Children trace the pictures on our toy's wings with a finger. Design the mountain range for the left wing: three peaks with ridges, in a colour of its own.

Datum: a marked point on the wing's front, x outward, y up. The free field lies within x −12 to 15 and y −12 to 22, but for a sun 9 mm across about x 5.7, y 23.8, and two raised lines within x 6.9 to 12.7 and y 6 to 16.6. The hinge's barrel keeps inward of x −12, but when the wing is folded forward, the shoulder's ball comes out to about x −10.6 at 2 mm above the wing, between y −7 and 1. The wing's wall is ABS, 1.8 mm thick; it may be pierced, and sunk by up to 0.4 mm. Behind it, from x −8 outward, are 3.7 mm of room, open while you fit the piece and closed afterwards. Ribs 1.1 mm thick run across there at y −10.8, −6.4, −0.2 and 7.9, coming from the inner side and ending at x −0.8, 3.2, 14.2 and 15.2.

Nails will pick at its edge, and a 67 N pull must not take it off. One a toy, 30,000 a year.

A separate moulding gives the second colour without paint. It is ABS and stands 2.0 mm above the wing. Its foot is sunk 0.4 mm, so a nail can't get under it. The upper edge is rounded to 0.8 mm and the peaks to 1.3 mm in outline.

It is held from behind by four pegs of 2.4 mm, melted over into heads 4 mm across and 1.3 mm high. Glue would be quicker to design but hard to check on the line. The pegs are moulded 5 mm long: 1.4 mm for the wall that is left, and the rest to fill the head.

One peg stands under the tallest peak, two toward the lower corners and one between. All heads clear the ribs. A 67 N pull puts 3.7 MPa on the pegs if they share it, and 15 MPa if one takes it all. It is worst at the lower inner corner, 8 mm beyond its peg: there the piece levers on its far edge, 13 mm past the peg, which may then take 67 × 21 / 13 = 108 N, or 24 MPa. ABS yields at about 40 MPa, so the peg holds.

The ridges are grooves 0.6 mm wide and 0.3 mm deep, which a fingertip can follow.

The part in build123d (millimetres):

```python
"""Mountains, as fitted, with the pegs' heads melted; make_mountains(staked=False) gives the piece as moulded.
x and y are the brief's; z = 0 is the floor of the seat, 0.4 mm under the wing's front."""

from functools import cache
from math import cos, pi, radians, sin, tan
from build123d import *

DRAFT = 0.6  # degrees, on the pegs
BOSS_DRAFT = 1
WING_WALL = 1.8
RELIEF = 0.3
ORNAMENT, ORNAMENT_EDGE = 2, 0.8
SEAT = 0.4
PEG_D = 2.4
PEG_HEAD = (4, 1.3)
ORNAMENTS = {"Small sun": (1, (21.5, 26.8), 0, [(0, 2.3), (0, -2.3)]), "Mountains": (1, (15.8, 3), 0, [(-3.4, -3.3), (9, -5.5), (4.5, 4.6), (-2.2, 12.5)]),
             "Large sun": (-1, (-21.3, 31), 0, [(4.5 * sin(k * 2 * pi / 3), 4.5 * cos(k * 2 * pi / 3)) for k in range(3)]),
             "Cloud": (-1, (-17.7, 6.6), 13, [(-4.5, 0), (4.5, 0), (1, 7.2)]), "Rainbow": (-1, (-16.7, -12.2), 11, [(-4.6, 0), (4.6, 0), (0, 4.7)])}
SMALL_SUN, LARGE_SUN = 9, 15
PEAKS = [(-11, -7.8), (13, -10.4), (4.4, 12.4), (1.9, 7.6), (-2.2, 20), (-5.4, 8.2), (-8, 12.8)]  # the first corner is drawn in to clear the hinge's barrel, and the shoulder's ball when the wing is folded
RIDGES = [[(-8.2, 3.1), (-7.2, 2.8), (-5.5, 6.6), (-1.1, -0.1), (1.9, 6.3), (5.9, -7.8)], [(-1.1, -0.1), (0.9, -5.5)]]


def slope(angle):
    return tan(radians(angle))


def posts(places, d, tip, root, draft=BOSS_DRAFT, mode=Mode.ADD):
    """Round posts or holes along z, d across at the tip and growing toward the root."""
    long = abs(root - tip)
    radii = (d / 2, d / 2 + long * slope(draft))
    with Locations(*[(x, y, (tip + root) / 2) for x, y in places]):
        if draft:
            Cone(*(radii if root > tip else radii[::-1]), long, mode=mode)
        else:
            Cylinder(d / 2, long, mode=mode)


@cache
def ornament_outline(name):
    with BuildSketch() as outline:
        if name == "Mountains":
            Polygon(*PEAKS, align=None)
            for points, radius in ((PEAKS[:2], 1.8), (PEAKS[2::2], 1.3)):
                fillet([outline.vertices().sort_by_distance((*point, 0))[0] for point in points], radius)
        elif name == "Cloud":
            with Locations((-5.6, 0), (5.6, 0)):
                Circle(4.1)
            with Locations((0, -1)):
                Rectangle(11.2, 6.2)
            with Locations((1, 5.4)):
                Circle(4.8)
        elif name == "Rainbow":
            with BuildLine():
                bow = CenterArc((0, 0), 4.7, 0, 180)
                Line(bow @ 0, bow @ 0 - Vector(0, 1))
                Line(bow @ 1, bow @ 1 - Vector(0, 1))
                offset(amount=2.7)
            make_face()
        else:
            Circle((SMALL_SUN if name == "Small sun" else LARGE_SUN) / 2)
    return outline.sketch


def ornament(name, staked, lines=()):
    """A raised shape on pegs, whose ends are melted over inside the wing; before that they are longer by as much as the heads hold."""
    pegs, (head_d, head_high), wall = ORNAMENTS[name][3], PEG_HEAD, WING_WALL - SEAT
    with BuildPart() as piece:
        extrude(ornament_outline(name), SEAT + ORNAMENT, dir=(0, 0, 1))
        fillet(piece.faces().sort_by(Axis.Z)[-1].edges(), ORNAMENT_EDGE)
        for line in lines:
            with BuildSketch(Plane.XY.offset(SEAT + ORNAMENT - RELIEF)):
                for a, b in zip(line, line[1:]):
                    SlotCenterPoint((Vector(a) + Vector(b)) / 2, b, 0.6)
            extrude(amount=1, mode=Mode.SUBTRACT)
        posts(pegs, PEG_D, -wall - (0 if staked else head_high * (head_d / PEG_D) ** 2), 0, DRAFT)
        if staked:
            posts(pegs, head_d, -wall - head_high, -wall, 0)
    return piece.part


@cache
def make_mountains(staked=True):
    return ornament("Mountains", staked, RIDGES)


result = make_mountains()
```
